Inside the welded steel hull of a firefighting robot, up to five leads run along each side wall, from the electrics in front to the switchgear at the stern. They are 4 to 5 mm thick, but for one of 10 mm on the right. This part carries them over the middle 690 mm or so of that run, 400 mm above the ground, and keeps them from sagging onto the batteries. The wall is flat, vertical and 3 mm thick. Batteries are lifted out past the part, and their sides pass 27.5 mm from the wall. Leads arrive with their plugs fitted and must go in from above. The load is only their weight and a careless hand, but the robot jolts and the hull may get damp. The shop needs 50 a year.

The leads need a shelf with an edge, not a closed channel, because their plugs must pass. One strip of 1.5 mm mild steel is cut by laser and folded once into a floor and a lip. The wall itself is the third side.

The floor reaches 26 mm from the wall, which leaves 1.5 mm to a battery on its way out. Inside the lip 24.5 mm remain. Side by side, the five leads on the left take 21 mm and the four on the right 22 mm, so all find room on the floor, though some may ride up into a second layer. The lip rises 20 mm above the floor, about twice the height of two layers, and holds the leads in when the robot jolts.

At 640 mm long it leaves about 25 mm of the run free at each end, where the leads bend away. Mild steel lets it be welded to the wall by the floor's edge and coated with the hull, so it needs no screw holes through a sealed wall.

The model, in CadQuery:

```python
"""Cable duct."""

import cadquery as cq

DUCT_L = 640
DUCT_W = 26
DUCT_H = 20
DUCT_T = 1.5


def make_cable_duct():
    """A ledge with a lip, along the side wall, which stands at x = -DUCT_W / 2. The floor's top is at z = 0, and the leads run along y."""
    x = DUCT_W / 2
    return (
        cq.Workplane("XZ")
        .moveTo(-x, -DUCT_T)
        .lineTo(x - 2 * DUCT_T, -DUCT_T)
        .tangentArcPoint((2 * DUCT_T, 2 * DUCT_T))
        .lineTo(x, DUCT_H)
        .lineTo(x - DUCT_T, DUCT_H)
        .lineTo(x - DUCT_T, DUCT_T)
        .tangentArcPoint((-DUCT_T, -DUCT_T))
        .lineTo(-x, 0)
        .close()
        .extrude(DUCT_L / 2, both=True)
    )


result = make_cable_duct()
```
